Dirty water and air leave a floor robot's squeegee through a short upright pipe, which rides up and down with the squeegee while the hose above stays still. The pipe stands on an aluminium plate, over a 25 mm hole, with the plate's top 56 mm above the floor when working. It slides in a rubber lip of 27.5 mm bore at 114 mm; the hose, of 29 mm bore, begins at 128 mm and runs straight up to 218 mm. The squeegee sinks up to 5 mm and lifts 25 mm. Suction is 15 kPa, and 1,500 pipes are needed a year.

The lip and the hose leave a narrow band for the diameter. At 28 mm the pipe stretches the 27.5 mm lip a little and still slides in the 29 mm hose. A 1.5 mm wall then gives a 25 mm bore, flush with the hole in the plate, so there is no ledge for lint.

The length follows from the travel. I make it 84 mm, so the top is at 140 mm when working. With the squeegee 5 mm low it is at 135 mm, still 7 mm inside the hose, and the air always passes from the narrower bore into the wider one. Lifted 25 mm it reaches 165 mm, well short of the hose's bend at 218, and the lip still bears on the pipe.

It is simply sawn from drawn 6063 tube. That alloy welds to the aluminium plate all round, which makes the foot airtight without a seal or a flange. A square top edge would overlap the lip by 0.25 mm all round, so it would catch and nick the rubber as the pipe is pushed in from below. That edge therefore has a chamfer of 0.5 mm at 45°, which brings its tip to 27 mm, 0.25 mm clear of the lip all round, and both ends are deburred.

The model, in CadQuery:

```python
"""Squeegee stub. z = 0 is its foot on the plate's top, 56 mm above the floor."""

import cadquery as cq

SHEET = 3
SQUEEGEE_TOP = 34
CARRIER_TOP = SQUEEGEE_TOP + SHEET
YOKE_SPACER = 15
YOKE_T = 4
YOKE_Z = CARRIER_TOP + YOKE_SPACER
YOKE_TOP = YOKE_Z + YOKE_T
STUB_D = 28
STUB_TOP = 140
LEAD_IN = 0.5

bore = STUB_D - 3
outside = STUB_D
length = STUB_TOP - YOKE_TOP

tube = (
    cq.Workplane("XY")
    .circle(outside / 2)
    .extrude(length)
    .edges(">Z")
    .chamfer(LEAD_IN)  # the chamfer that enters the rubber lip
    .faces(">Z")
    .workplane()
    .hole(bore)
)

result = tube
```
